From the tool-change place below, chips and coolant mist can reach the tilt slide and the air valve of a tool magazine, and this cover has to screen them. Places count from the disc's axis and, along it, from the pots' mouths, x down, y towards the spindle and z out from the bracket: the cover can rest on a cheek at x 362 with an M5 thread at y 252, z −48, and on two bosses at y 172 with M5 threads at x 345, z −142 and −205. It must clear the cheek's step, which stands out to x 366 up to y 204, a stop seat at x 366 up to y 240, a lug up to y 190 between z −121 and −70, and the cam box's nose, which begins at y 287 and z −70. Make 600 a year.

The cover's two resting faces stand square to each other, so one sheet with a single bend reaches both. I cut it from 1.9 mm DC01, fold it on the brake, tumble it and powder coat it white.

The large face lies against the cheek at x 362 and screens the slide and the valve from below. The slide lies between z −38 and 38: if the whole face stopped at z −36, it would leave a window of 47 by 60 mm open between the stop seat and the nose, up to the cam box's own cover at z 24. So between y 242 and 285 the face runs on to z 22, 2 mm short of that cover and 2 mm clear of the seat's end. At 1.9 mm it still passes between the cheek and the stop seat, with 2.1 mm to spare. The flange is 30 mm wide and lies on the two bosses. Three 5.5 mm holes take the M5 screws.

The outline follows the castings: it keeps 2 mm behind the cheek's step and the lug, 2 mm in front of the nose and 1 mm beside it. These gaps allow for rough cast faces and still stop most chips. Past the nose's corner a tapering tongue runs on to y 357. The flange ends at z −124, because the lug stands beyond it.

CAD program (build123d, mm):

```python
"""Tilt cover. Keeps chips from the tilt slide and the valve."""

from build123d import *

COVER_SHEET = 1.9
BODY_BACK = 172
FOOT_X1 = 362
COVER_X = FOOT_X1 + COVER_SHEET
COVER_Y0 = 206
SEAT_Y1 = 240
NOSE_Y = 287
CASE_BOTTOM = -70
RIGHT = (1, 0, 0)
BACK = (0, 1, 0)


def place(x, y, z, way):
    """A place whose own z axis points the given way."""
    return Location(Plane((x, y, z), BACK if way[0] else RIGHT, way))


def on_face(y, points, way):
    return [place(x, y, z, way) for x, z in points]


TILT_COVER_SCREWS = [place(COVER_X, 252, -48, RIGHT), *on_face(BODY_BACK + COVER_SHEET, [(345, -142), (345, -205)], BACK)]
CUT = Mode.SUBTRACT
ON_BASE = (Align.CENTER, Align.CENTER, Align.MIN)
SIDE = Plane.YZ  # sketches in y and z, as seen from below


def boss(d, z0, z1, places=(Pos(),), mode=Mode.ADD):
    """A round boss from z0 to z1 along the axis of each place."""
    with Locations(*[p * Pos(0, 0, z0) for p in places]):
        Cylinder(d / 2, z1 - z0, align=ON_BASE, mode=mode)


def bore(d, z0, z1, places=(Pos(),)):
    boss(d, z0, z1, places, CUT)


def outline(points, radius=0):
    """A sketch through corners (u, v) or (u, v, radius)."""
    with BuildSketch(mode=Mode.PRIVATE) as sketch:
        with BuildLine():
            Polyline(*[p[:2] for p in points], close=True)
        make_face()
        for p in points:
            if r := p[2] if len(p) > 2 else radius:
                fillet(sketch.vertices().sort_by_distance((*p[:2], 0))[0], r)
    return sketch.sketch


def slab(sketch, start, end, plane=Plane.XY, mode=Mode.ADD):
    """Extrudes a sketch between two values of z, or of x on SIDE."""
    way = Vector(*[abs(v) for v in plane.z_dir])
    extrude(Pos(way * start) * (plane * sketch), end - start, dir=way, mode=mode)


def folded(points, thickness):
    """The section of a sheet whose outer face runs anticlockwise through square corners, bent to a radius of one thickness."""
    ways = [(Vector(*b) - Vector(*a)).normalized() for a, b in zip(points, points[1:])]
    lefts = [Vector(-w.Y, w.X) * thickness for w in ways]
    shifts = [lefts[0], *[a + b for a, b in zip(lefts, lefts[1:])], lefts[-1]]
    inner = [(p[0] + s.X, p[1] + s.Y) for p, s in zip(points, shifts)]
    return outline([points[0], *[(*p, 2 * thickness) for p in points[1:-1]], points[-1], inner[-1], *[(*p, thickness) for p in inner[-2:0:-1]],
                    inner[0]])


with BuildPart() as cover:
    slab(folded([(334, BODY_BACK), (COVER_X, BODY_BACK), (COVER_X, 360)], COVER_SHEET), -230, 30)
    slab(outline([(COVER_Y0, -36), (SEAT_Y1 + 2, -36), (SEAT_Y1 + 2, 22), (NOSE_Y - 2, 22), (NOSE_Y - 2, CASE_BOTTOM - 1),
                  (357, CASE_BOTTOM - 1), (264, -147), (264, -200), (235, -222), (160, -222), (160, -124), (192, -124, 8), (192, -93),
                  (COVER_Y0, -75)]), 300, 400, SIDE, Mode.INTERSECT)
    bore(5.5, -3, 1, TILT_COVER_SCREWS)

result = cover.part
```
